- Guides a long, hand-driven 08B roller chain that ties the width screws of a woodworking machine. Two pieces hold up an upper run halfway along its 2.35 m; two push down a lower run to take up slack.
- Datum: the face of a steel bracket. A fixed steel axle of 17.7 mm stands out 63 mm from it and ends in a 25 mm head.
- There are two chains, each served by two of the pieces. One runs 24.7 mm from the bracket, the other 49.7 mm.
- The chain is about 14.6 mm wide over its plates and up to 17 mm over its riveted pins. The pins of its connecting link, which has a spring clip, stand out up to 3.9 mm more on one side. The plates' edges must run 16 mm from the axle's centre.
- Load: 50 N at a 90 mm handwheel radius pulls the chain with at most 150 N. Where it bends by 22 degrees it presses with about 57 N.
- Slow, occasional motion among wood dust and chips.
- 160 a year.

At 57 N and hand speed, a plain plastic roller is enough; a ball bearing would gain nothing. UHMW polyethylene slides on the steel axle without grease, which would hold the dust.

I turn it from 40 mm rod: drill, turn down to 38 mm for the rims, groove and part off.

Two tracks of 32 mm diameter lie 24.7 and 49.7 mm from the bracket end. Any one piece uses only one of them, but with both the same part fits either chain. Each track is 21 mm wide, 6.4 mm more than the chain's plates, and its rims stand 3 mm high to keep the chain from wandering off.

Tracks of 15 mm would take the plates, but with rims of the rod's full 40 mm they would be in the way of the pins, which are 2 mm longer than that. With plates 11.8 mm high and pins 4.45 mm thick, the pins' undersides run 16 + 5.9 - 2.2 = 19.7 mm from the axle's centre, but such rims would reach 20 mm; the connecting link's clip reaches lower still and would land on a rim. Hence the 21 mm tracks and the 38 mm rims. The clip is about 1.2 mm thick and lies on a plate 7.3 mm from the chain's middle, so it reaches 8.5 mm. The piece can shift 1 mm along its axle and the chain 0.3 mm on its sprockets, which makes 9.8 mm of the 10.5 mm to a rim. The link's longer pins pass 0.7 mm above the rims, of which 1.8 mm is left at the head and 4 mm between the tracks.

The bore is 18 mm, so it turns with 0.3 mm of play and leaves a 7 mm wall under the tracks. The length of 62 mm leaves 1 mm between bracket and head.

The part in build123d (millimetres):

```python
"""Chain slipper. It has a track for either chain, and is free to turn on its axle."""

from math import radians, tan
from build123d import *

RIGHT = (1, 0, 0)
REAR = (0, 1, 0)
UP = (0, 0, 1)
CUT = Mode.SUBTRACT
UNDERCUT_W, UNDERCUT_T = 2.5, 0.3  # DIN 509 E, at a shaft's shoulder
CHANNEL_D = 40
TIE_HUB = 25
TIE_TOOTH = 7.2
SCREW_PLATE_T = 10
UCFL_H = 33.3
TIE_Y = [SCREW_PLATE_T + UCFL_H, SCREW_PLATE_T + UCFL_H + TIE_HUB]
SLIPPER_D = 32
SLIPPER_RIM = 38  # stays clear of the chain's pins
SLIPPER_L = 62
SLIPPER_GROOVE = 21  # takes the connecting link's clip
SLIPPER_AXLE = 18
SLIPPER_TRACKS = [y + TIE_HUB - TIE_TOOTH / 2 - CHANNEL_D for y in TIE_Y]


def seat(point, way):
    """A place whose z points that way; its x stays along the machine where it can."""
    return Plane(point, x_dir=REAR if way[0] else RIGHT, z_dir=way).location


def seats(points, way):
    return [seat(point, way) for point in points]


def bosses(points, way, d, length, mode=Mode.ADD):
    if points:
        with Locations(*seats(points, way)):
            Cylinder(d / 2, length, align=(Align.CENTER, Align.CENTER, Align.MIN), mode=mode)


def drill(points, way, d, depth):
    bosses(points, way, d, depth, CUT)


def turned(profile, mode=Mode.ADD):
    """Revolves (r, z) about z."""
    with BuildSketch(Plane.XZ) as half:
        Polygon(*profile, align=None)
    revolve(half.sketch, Axis.Z, mode=mode)


def shaft(start, *steps, lead=1, undercut=()):
    """A stepped shaft along z with chamfered ends. Each step is (diameter, where it ends), with a third size if both its edges are chamfered.
    The diameters named in undercut are relieved at their shoulders."""
    profile, radii = [(0, start)], [0, *(step[0] / 2 for step in steps), 0]

    def corner(r, other, edge):
        """(r, distance from the step's end), toward its middle."""
        if other > r and 2 * r in undercut:
            return [(r - UNDERCUT_T, 0), (r - UNDERCUT_T, UNDERCUT_W - UNDERCUT_T / tan(radians(15))), (r, UNDERCUT_W)]
        c = 0 if other > r else edge[0] if edge else lead * (other == 0)
        return [(r - c, 0), (r, c)] if c else [(r, 0)]

    for i, (d, end, *edge) in enumerate(steps):
        profile += [(r, start + u) for r, u in corner(d / 2, radii[i], edge)] + [(r, end - u) for r, u in corner(d / 2, radii[i + 2], edge)[::-1]]
        start = end
    turned([*profile, (0, start)])


steps = [step for z in SLIPPER_TRACKS for step in ((SLIPPER_RIM, z - SLIPPER_GROOVE / 2), (SLIPPER_D, z + SLIPPER_GROOVE / 2))]
with BuildPart() as part:
    shaft(0, *steps, (SLIPPER_RIM, SLIPPER_L), lead=0)
    drill([(0, 0, 0)], UP, SLIPPER_AXLE, SLIPPER_L)

result = part.part
```
